- Lower half of a camera robot's round head, radius 47; carries a tilting camera ball. 50,000 a year.
- Datum: head's centre; x left, y back, z up, mm.
- Dome: seam z 0; screws from below at (±30, ±23), seats z 15. Its chin, radius 22 about z 8, hangs in front; its back is notched, radius 11.8 about z -5.1, for the bowl's arch over the rear lens.
- Deck: z -21.6; screws (±15.1, 23); cable hole 16 × 8.6 at (1, 12.3).
- Fenders: radius 23 about x ±37, z -38.7, 1.6 thick; slots 6.4 wide, y -9.3 to -5.
- Ball: Ø10 hollow trunnion at x 24.7, cables inside; shaft Ø5, 3 over flats, at x -30.5. Both on the x axis, fitted from above. Skirt: radius 43, x ±17.1, ahead of y -20.4.
- Rear: lens Ø14 at z -3.5; lamps Ø8.2 at (±14.6, -7.4); bracket screws (±9, 23), z -16.1.
- Loads: 100 N down; 81 N from the ball's stops on the trunnion's support, forward or backward at z -10.6, where the support's sides, y ±11.5, end the ball's tilt.

Split at its widest circle, the bowl draws straight out of the mould; only the rear openings need a slide. It is ABS, its round wall 2.2 mm thick, with a 1.4 mm lip that centres the dome.

Two saddles clear the fenders by 0.3 mm. A rail of 3 × 18 mm in each fills that gap, so the fenders help the deck to carry a hand's 100 N. A hook in front of each rail slides under the fender's crown, which leaves only two screws to hold the head.

The ball drops in from above. The left pillar is an open half bearing of 10.2 mm, and the right one a slot of 3.04 mm that keys the shaft's flats; separate caps close both. Buttresses stiffen the pillars sideways; the left one also takes the stops' 81 N along its width. That needs a test. A fork beside it holds the cables.

The floor is cut away for the skirt with 0.3 mm to each side. Wells from below hide the dome's screws.

The part in FreeCAD (millimetres):

```python
"""Bowl."""

import math
import FreeCAD as App
import Part
from FreeCAD import Vector

DRAFT = 0.75
PILOT, CLEAR, BOSS, SINK = 1.6, 2.3, 4.2, 4.3  # for 2 mm thread-forming screws: pilot, clearance hole, boss, counterbore
CUP = 6.7  # outside of a counterbore
LIP_Z = 17
CROWN_X = 37
CROWN_R = 23
CROWN_RISE = 2.3
HOOK_W = 6
HOOK_Y = (-10.8, -9.2, -7)
HOOK_Z = (38.7, 40.3)
DECK_Z = 36.4
HARNESS_AT, HARNESS_HOLE = (1, 12.3), (16, 8.6)
HEAD_SCREW = (15.1, 23)
HEAD_Z, HEAD_R, HEAD_WALL = 58, 47, 2.2
ROOM_R = HEAD_R - HEAD_WALL
SEAT_Z = DECK_Z - HEAD_Z
FLOOR_Z = SEAT_Z + 1.8
SADDLE_GAP, SADDLE_WALL = 0.3, 1.7
CHIN_R, CHIN_Z = 22, 8
BROW_R, BROW_AT = 11.7, -5.1  # the white arch over the rear lens
REAR_LENS_Z, REAR_LAMP = -3.5, (14.6, -7.4)
DOME_SCREW, DOME_POST_Z = (30, 23), 15
BEARING_X, BEARING_SCREW, KEY_X, KEY_SCREW = 24.7, 9.3, -30.5, 5.5
BRACKET_Z = (-16.1, -14.6)
BRACKET_SCREW = (9, 23)
FORK_AT, FORK_Z, BUNDLE = (36, 7.8), (-8.5, 2.5), 1.9  # the fork that holds the harnesses' bundles
SKIRT_X = 17.1
SKIRT_Y = -20.4
LENS_D = 14
LAMP_D = 8.3
TRUNNION_D = 10
UP = Vector(0, 0, 1)
DOWN = Vector(0, 0, -1)
LEFT = Vector(1, 0, 0)
BACK = Vector(0, 1, 0)
FRONT = Vector(0, -1, 0)
BOTH = (1, -1)


def lean(length, degrees=DRAFT):
    """How far a drafted face leans over its length."""
    return length * math.tan(math.radians(degrees))


def peg(at, way, d, length, draft=DRAFT):
    """A round boss or hole, d across at its start, that widens by its draft on its way."""
    if draft:
        return Part.makeCone(d / 2, d / 2 + lean(length, draft), length, Vector(*at), way)
    return Part.makeCylinder(d / 2, length, Vector(*at), way)


def pilot(at, way, depth):
    """A cored hole for a thread-forming screw, at its size half way down."""
    return peg(at, way, PILOT + lean(depth), depth, -DRAFT)


def block(xs, ys, zs):
    """A box between two values of each coordinate."""
    return Part.makeBox(*(abs(b - a) for a, b in (xs, ys, zs)), Vector(min(xs), min(ys), min(zs)))


def pad(at, way, size, length, taper=DRAFT):
    """A rectangular rib or pocket that narrows by its taper on its way, up or down; size is measured along x and y."""
    outlines = []
    for along in (0, length):
        x, y = (s / 2 - lean(along, taper) for s in size)
        middle = Vector(*at) + way * along
        corners = [middle + Vector(u * x, v * y, 0) for u, v in ((-1, -1), (1, -1), (1, 1), (-1, 1))]
        outlines.append(Part.makePolygon([*corners, corners[0]]))
    return Part.makeLoft(outlines, True, True)


def globe(r):
    """A sphere about the origin, with its poles on the z axis and its seam at the back."""
    ball = Part.makeSphere(r)
    ball.rotate(Vector(0, 0, 0), UP, 90)
    return ball


DOME_SCREWS = [(u * DOME_SCREW[0], v * DOME_SCREW[1]) for u in BOTH for v in BOTH]


def bowl_body(wall, floor, saddle):
    """The head's sphere, with its flat seat and the two saddles that lie on the fenders."""
    body = globe(HEAD_R - wall).cut(block((-50, 50), (-50, 50), (-50, floor)))
    for way in BOTH:
        body = body.cut(peg((way * CROWN_X, -50, LIP_Z + CROWN_RISE - HEAD_Z), BACK, 2 * (CROWN_R + SADDLE_GAP + saddle), 100, 0))
    return body


def bowl_room():
    room = bowl_body(HEAD_WALL, FLOOR_Z, SADDLE_WALL)
    room = room.cut(block((-50, 50), (-50, 50), (0, 50)))
    return room.fuse(peg((0, 0, 0), UP, 2 * ROOM_R, 30, 1)).removeSplitter()


PILLAR_POSTS = [*((BEARING_X, way * BEARING_SCREW, 0) for way in BOTH), *((KEY_X, way * KEY_SCREW, 2.55) for way in BOTH)]


def bowl_wells():
    """What is cored from under the saddles: the wells of the dome's screws, and the feet of the pillars' posts."""
    wells = []
    for x, y in DOME_SCREWS:
        wells.append(peg((x, y, DOME_POST_Z - 1.6), DOWN, SINK, DOME_POST_Z - SEAT_Z))
        wells.append(peg((x, y, DOME_POST_Z), DOWN, CLEAR, 2, 0))
    for x, y, z in PILLAR_POSTS:
        wells.append(peg((x, y, z - 9), DOWN, 2, 16))
    return wells


def key_slot():
    """The slot for the stepper's shaft: a round bottom between two flats, open at the top."""
    x, r, half = KEY_X - 5, 2.55, 3.04 / 2
    low = -math.sqrt(r**2 - half**2)
    bottom = Part.Arc(Vector(x, -half, low), Vector(x, 0, -r), Vector(x, half, low)).toShape()
    sides = Part.makePolygon([
        Vector(x, half, low),
        Vector(x, half, 6),
        Vector(x, -half, 6),
        Vector(x, -half, low),
    ])
    return Part.Face(Part.Wire([bottom, *sides.Edges])).extrude(Vector(10, 0, 0))


def make_fittings():
    posts = [peg((x, y, DOME_POST_Z), DOWN, CUP, DOME_POST_Z - SEAT_Z) for x, y in DOME_SCREWS]
    # Pillars with their buttresses: a half bearing for the trunnion and the harnesses' fork on the left, a key slot for the stepper's shaft on the right
    for at in PILLAR_POSTS:
        posts.append(peg(at, DOWN, BOSS, 24))
    posts.append(pad((BEARING_X - 0.8, 0, 0), DOWN, (2.5, 2 * BEARING_SCREW), 24, -DRAFT))
    posts.append(pad((KEY_X + 0.8, 0, PILLAR_POSTS[2][2]), DOWN, (2.5, 2 * KEY_SCREW), 24, -DRAFT))
    for x, top in ((BEARING_X + 3.5, -6.5), (KEY_X - 3, -3.5)):
        posts.append(pad((x, 0, top), DOWN, (8, 1.3), 16, -DRAFT))
    posts.append(pad((*FORK_AT, FORK_Z[1]), DOWN, (2 * BUNDLE + 4, 1.4), 21, -DRAFT))
    fittings = posts[0].multiFuse(posts[1:]).removeSplitter()
    fittings = fittings.cut(pad((*FORK_AT, FORK_Z[0]), UP, (2 * BUNDLE + 0.2, 4), 12, -DRAFT))
    fittings = fittings.cut(peg((20, 0, 0), LEFT, TRUNNION_D + 0.2, 10, 0))
    fittings = fittings.cut(key_slot())
    bosses = []
    for way in BOTH:
        bosses.append(peg((way * HEAD_SCREW[0], HEAD_SCREW[1], -13.8), DOWN, BOSS, 8))
        bosses.append(peg((way * BRACKET_SCREW[0], BRACKET_SCREW[1], BRACKET_Z[0]), DOWN, BOSS, 6))
    fittings = fittings.multiFuse(bosses).removeSplitter()
    return fittings.common(bowl_body(1, SEAT_Z + 0.8, 0.8))


def make_bowl():
    toe, stem, heel = HOOK_Y
    lip = peg((0, 0, 0), UP, 2 * ROOM_R + 2, 1.4, -2)
    lip = lip.cut(block((-50, 50), (-50, -34.8), (-1, 3)))
    # for the ball's skirt
    window = peg((0, 0, SEAT_Z - 1), UP, 78, 5, 0)
    window = window.common(block((-SKIRT_X - 0.3, SKIRT_X + 0.3), (-45, SKIRT_Y + 0.6), (-30, 0)))

    bowl = block((-50, 50), (-50, 50), (-30, 0))
    bowl = bowl.fuse(peg((0, 0, BROW_AT), BACK, 2 * BROW_R, 50, 0)).removeSplitter()
    bowl = bowl.common(bowl_body(0, SEAT_Z, 0))
    bowl = bowl.fuse(lip).removeSplitter()
    bowl = bowl.cut(bowl_room())
    bowl = bowl.cut(peg((0, -30, CHIN_Z), FRONT, 2 * CHIN_R + 0.2, 20, 0))
    bowl = bowl.fuse(make_fittings()).removeSplitter()
    bowl = bowl.cut(window)
    x, y = HARNESS_AT
    w, h = HARNESS_HOLE
    harness = block((x - w / 2, x + w / 2), (y - h / 2, y + h / 2), (SEAT_Z, FLOOR_Z))
    harness = harness.makeFillet(1.5, [e for e in harness.Edges if e.BoundBox.ZLength > 1])
    bowl = bowl.cut(harness)
    # Rear lens and lamps
    bowl = bowl.cut(peg((0, 35, REAR_LENS_Z), BACK, LENS_D + 0.4, 15, 0))
    for way in BOTH:
        bowl = bowl.cut(peg((way * REAR_LAMP[0], 35, REAR_LAMP[1]), BACK, LAMP_D + 0.1, 15))
        # Rail that rests on the fender's crown, so that a load on the head goes straight down to the track
        rail = pad((way * CROWN_X, 6, LIP_Z + CROWN_RISE + CROWN_R - HEAD_Z), UP, (3, 18), 2 * SADDLE_GAP, -10)
        bowl = bowl.fuse(rail).removeSplitter()
        # Hook that slides under the fender's crown, with the window that frees its toe from the mould
        xs = [way * (CROWN_X + u * HOOK_W / 2) for u in BOTH]
        bowl = bowl.cut(block(xs, (toe - 0.1, stem), (HOOK_Z[1] - HEAD_Z, -10)))
        corners = [
            (toe, HOOK_Z[0] - HEAD_Z),
            (heel - 0.1, HOOK_Z[0] - HEAD_Z),
            (heel, -14.8),
            (stem, -14.8),
            (stem, HOOK_Z[1] - HEAD_Z),
            (toe + 0.6, HOOK_Z[1] - HEAD_Z),
            (toe, HOOK_Z[1] - HEAD_Z - 0.5),
        ]
        outline = Part.makePolygon([Vector(min(xs), y, z) for y, z in [*corners, corners[0]]])
        hook = Part.Face(outline).extrude(Vector(HOOK_W, 0, 0))
        bowl = bowl.fuse(hook).removeSplitter()
        bowl = bowl.cut(pilot((way * HEAD_SCREW[0], HEAD_SCREW[1], SEAT_Z), UP, 6.8))
        bowl = bowl.cut(pilot((way * BRACKET_SCREW[0], BRACKET_SCREW[1], BRACKET_Z[0]), DOWN, BRACKET_Z[0] - SEAT_Z))
    for well in bowl_wells():
        bowl = bowl.cut(well)
    for at in PILLAR_POSTS:
        bowl = bowl.cut(pilot(at, DOWN, 7.5))
    return bowl.removeSplitter()


result = make_bowl()
Part.show(result)
```
